This part shuts the open face of a peristaltic pump on a spraying drone, and comes off when the pump's tube is changed. With the pump's shaft as datum, the chamber is a half circle of 45.2 mm radius that runs on as straight sides to a flat end 70.2 mm below. Its wall is 3 mm thick and ends in a flat rim. Screw posts for 4.2 mm tapping screws stand at (±36, 36) and (±51, -50). The turning rotor's screw head comes to 2.2 mm below the rim. No pressure acts on the part, since the liquid stays in the tube, but dirt must stay out and spray runs over it. Allow for 8,000 a year.

With no pressure behind it, a flat plate 2 mm thick is enough. I mould it in glass-filled nylon, which stays flat between four screws. The plate follows the outside of the chamber's wall, with a 10 mm round ear at each screw post and 4.5 mm holes.

A lip under the plate, 1.2 mm thick and 1.5 mm deep, drops inside the wall with 0.2 mm of play. It centres the cover before the screws go in, and makes dirt turn a corner on its way in. It stops the thin wall from bending inward by more than that play, but not outward, which is the way the rollers push it; there only the four screws tie the wall to the plate. The lip runs only round the edge, so above the rotor the full 2.2 mm stays clear.

Everything draws in one direction, so the mould needs no slides.

CAD program (CadQuery, mm):

```python
"""Pump cover."""

import cadquery as cq

TRACK_R = 45
PUMP_WALL = 3
PUMP_MOUTH = 70
PUMP_COVER_SCREWS = [(-36, 36), (36, 36), (-51, -50), (51, -50)]


def pump_plan(grow):
    r = TRACK_R + grow
    return (
        cq.Workplane("XY")
        .moveTo(r, 0)
        .threePointArc((0, r), (-r, 0))
        .lineTo(-r, -PUMP_MOUTH - grow)
        .lineTo(r, -PUMP_MOUTH - grow)
        .close()
    )


def pump_block(grow, height):
    return pump_plan(grow).extrude(height).edges("|Z").edges("<Y").fillet(1 + grow)


cover = pump_block(PUMP_WALL + 0.2, 2)
cover = cover.union(cq.Workplane("XY").pushPoints(PUMP_COVER_SCREWS).circle(10 / 2).extrude(2))

# locating lip
lip = pump_block(0, -1.5).cut(pump_plan(-1.2).extrude(-1.5))
cover = cover.union(lip)

cover = cover.cut(cq.Workplane("XY").pushPoints(PUMP_COVER_SCREWS).circle(4.5 / 2).extrude(2))

result = cover
```
